In our centrifuge the motor hangs on three rubber buffers that lie like spokes. Each buffer needs a fixed support at its outer end, and the same part must limit how far the motor sways.

Take radii from the motor's axis and heights from the top of the chassis plate. The buffer's end face is at radius 29 mm, its M4 stud points outward at height 10. Above it a steel arm, 8 mm wide and 2 mm thick, reaches out to radius 52; its middle rests at height 20.2. It must have 1.6 mm free play up and down, then stop at a radius of 48 to 50. The plate has two 3.2 mm holes at radius 39.5, 5 mm either side of the spoke; screws come from below. The bowl's underside is at height 35.

The buffer brings about 4 N. A knock on the stop can bring 100 N, up or down. 12,000 a year.

One U of 2 mm galvanised sheet does both jobs: the inner leg holds the buffer, the outer leg stops the arm. It is laser cut and bent, which needs no press tool, and the zinc spares a coating.

The legs' outer faces are 21 mm apart, at radius 29 and 50. The inner leg has a 4.1 mm hole at height 10 for the stud. The outer leg has a window centred at height 20.2. It is 5.2 mm high, the arm's 2 mm plus 1.6 mm on both sides, and 12 mm wide, so the arm does not rub sideways. Being closed at the top, the window stops the arm upward too.

Two 4.2 mm holes in the foot take M3 clinch nuts, since the screws come from below. An upward knock of 100 N bends the foot at their line: 100 x 9.5 / 7.7 mm³ = 123 N/mm², which mild sheet usually bears, though DX51D has no guaranteed yield. The 20 mm width helps there.

The part in FreeCAD (millimetres):

```python
"""Mount bracket.

The origin is on top of the chassis plate, on the spoke at radius 29; -y points outward from the motor.
PLATE_Z, PLATE_TOP and SWAY_Z are heights above the bench.
"""

import math

import FreeCAD as App
import Part
from FreeCAD import Vector

PLATE_T = 2
PLATE_Z = 17
PLATE_TOP = PLATE_Z + PLATE_T
MOUNT_RISE = 10
BRACKET_W = 20
BRACKET_L = 21
BRACKET_HOLES = 10
STUD_HOLE = 4.1
CLINCH_M3 = 4.2
ARM_W, SWAY_GAP, SAG = 8, 1.6, 0.8  # three arms in the brackets' windows stop the sway at 2 to 2.5 degrees; the arm's underside is at SWAY_Z unloaded, and sinks by SAG as the buffers take the weight
SWAY_Z = PLATE_TOP + 2 * MOUNT_RISE
BRACKET_NUTS = [(s * BRACKET_HOLES / 2, -BRACKET_L / 2) for s in (-1, 1)]


def upstand(outline, width, t, radius=None):
    """A flange bent up from sheet that lies on z = 0; its outer face is y = 0."""
    outer = (radius or t) + t
    corners = [(-width / 2, 0), (-width / 2, t), (width / 2, t), (width / 2, 0), (-width / 2, 0)]
    section = Part.Face(Part.makePolygon([Vector(x, -outer, z) for x, z in corners]))
    bend = section.revolve(Vector(0, -outer, outer), Vector(1, 0, 0), 90)
    upright = App.Placement(Vector(0, 0, 0), App.Rotation(Vector(1, 0, 0), 90))
    flange = outline.transformed(upright.toMatrix()).extrude(Vector(0, -t, 0))
    return bend.fuse(flange)


def rounded_top(width, low, high, radius):
    """A face in XY, centred on x = 0, with its two upper corners rounded."""
    x, y = width / 2, high - radius
    right = Part.Circle(Vector(x - radius, y, 0), Vector(0, 0, 1), radius)
    left = Part.Circle(Vector(radius - x, y, 0), Vector(0, 0, 1), radius)
    return Part.Face(Part.Wire([
        Part.LineSegment(Vector(-x, low, 0), Vector(x, low, 0)).toShape(),
        Part.LineSegment(Vector(x, low, 0), Vector(x, y, 0)).toShape(),
        Part.Arc(right, 0, math.pi / 2).toShape(),
        Part.LineSegment(Vector(x - radius, high, 0), Vector(radius - x, high, 0)).toShape(),
        Part.Arc(left, math.pi / 2, math.pi).toShape(),
        Part.LineSegment(Vector(-x, y, 0), Vector(-x, low, 0)).toShape(),
    ]))


def lug(width, reach, hole, t):
    outline = rounded_top(width, 2 * t, reach + hole + 1, 5)
    circle = Part.Circle(Vector(0, reach, 0), Vector(0, 0, 1), hole / 2)
    return outline.cut(Part.Face(Part.Wire(circle.toShape())))


def bracket_foot():
    foot = Part.makeBox(BRACKET_W, BRACKET_L - 4 * PLATE_T, PLATE_T, Vector(-BRACKET_W / 2, 2 * PLATE_T - BRACKET_L, 0))
    for x, y in BRACKET_NUTS:
        foot = foot.cut(Part.makeCylinder(CLINCH_M3 / 2, PLATE_T + 2, Vector(x, y, -1)))
    return foot


def bracket_legs():
    """The mount's leg and the sway stop's: place, outline and width at the bend."""
    window = SWAY_Z + PLATE_T / 2 - SAG - PLATE_TOP
    stop = rounded_top(BRACKET_W, 2 * PLATE_T, 2 * PLATE_T + window + 3, 3)
    x, y = (ARM_W + 4) / 2, PLATE_T / 2 + SWAY_GAP
    corners = [(-x, -y), (x, -y), (x, y), (-x, y), (-x, -y)]
    stop = stop.cut(Part.Face(Part.makePolygon([Vector(u, window + v, 0) for u, v in corners])))
    turned = App.Placement(Vector(0, -BRACKET_L, 0), App.Rotation(Vector(0, 0, 1), 180))
    return [(App.Placement(), lug(BRACKET_W, MOUNT_RISE, STUD_HOLE, PLATE_T), BRACKET_W), (turned, stop, BRACKET_W)]


bracket = bracket_foot()
for place, outline, width in bracket_legs():
    bracket = bracket.fuse(upstand(outline, width, PLATE_T).transformed(place.toMatrix()))

result = bracket.removeSplitter()
Part.show(result)
```
